- While a dispenser is primed, this part carries acid from its outlet arm back into the valve block, and so to the bottle.
- Distances run outward from the floor of the block's socket.
- Block, PTFE: a 5 mm socket from 0 to 5 mm, opening in the side of a 34 mm cylinder.
- Arm, PFA: a 5 mm socket from 13 to 20.3 mm. The arm is pulled straight off for cleaning and pushed back on, and this part must stay in the block. The arm's depth is set by another joint.
- A valve is screwed into the block afterwards, 11 mm above. Its 15 mm flange has its back face at 7 mm.
- Liquid pressure up to 2 bar.
- Nitric, hydrochloric and sulphuric acid, ammonia; 15 to 40 °C. Rubber and steel are ruled out.
- Quantity: 3,000 a year.

Both ends are push fits, so pulling off the arm could draw this piece out of the block with it. A 9.5 mm collar prevents that. It rests against the block and reaches 1.25 mm behind the neighbouring valve's flange, which stands 0.5 mm in front. No extra part is needed.

I turn it from PCTFE rod, one end in each chucking. PCTFE suits the acids and is stiff enough to keep its size in softer sockets.

The block end is 5.1 mm across over 3.7 mm, a press fit. The arm end has only one 1.5 mm land at that size. Behind it the shank drops to 4.86 mm, so the arm drags on a narrow band as it slides.

Each end stops 0.3 mm short of its socket's floor, so the nipple never holds the arm off its own joint. The bore is 2.5 mm. That leaves a 1.2 mm wall, nearly the bore's radius, so I reckon it as a thick tube: 0.2 x (2.43² + 1.25²) / (2.43² - 1.25²) = 0.34 MPa at the bore at 2 bar.

The model, in CadQuery:

```python
"""Return nipple."""

import cadquery as cq

PLAY = 0.3
TIGHT = 0.1
SIDE_D = 2.5
NIPPLE_D = 5
PLUG_IN = 5
NIPPLE_L, NIPPLE_COLLAR_D, NIPPLE_COLLAR_H, LAND_W = 20, 9.5, 1.5, 1.5
LEAD_IN = 0.4


def push_fit(size, end):
    """The end of a spigot: a relief, a narrow sealing land and a lead-in."""
    r = (size + TIGHT) / 2
    return [(r - 0.12, end - LAND_W - 1.5), (r, end - LAND_W - 1), (r, end - 1), (r - LEAD_IN, end)]


r, bore, collar, shoulder = (NIPPLE_D + TIGHT) / 2, SIDE_D / 2, NIPPLE_COLLAR_D / 2, PLUG_IN + NIPPLE_COLLAR_H
end = push_fit(NIPPLE_D, NIPPLE_L)

# the discharge valve's flange laps over the collar and keeps it in the block
result = (
    cq.Workplane("XZ")
    .polyline([
        (bore, PLAY),
        (r - LEAD_IN, PLAY),
        (r, PLAY + 1),
        (r, PLUG_IN),
        (collar, PLUG_IN),
        (collar, shoulder),
        (end[0][0], shoulder),
        *end,
        (bore, NIPPLE_L),
    ])
    .close()
    .revolve(360, (0, 0, 0), (0, 1, 0))
)
```
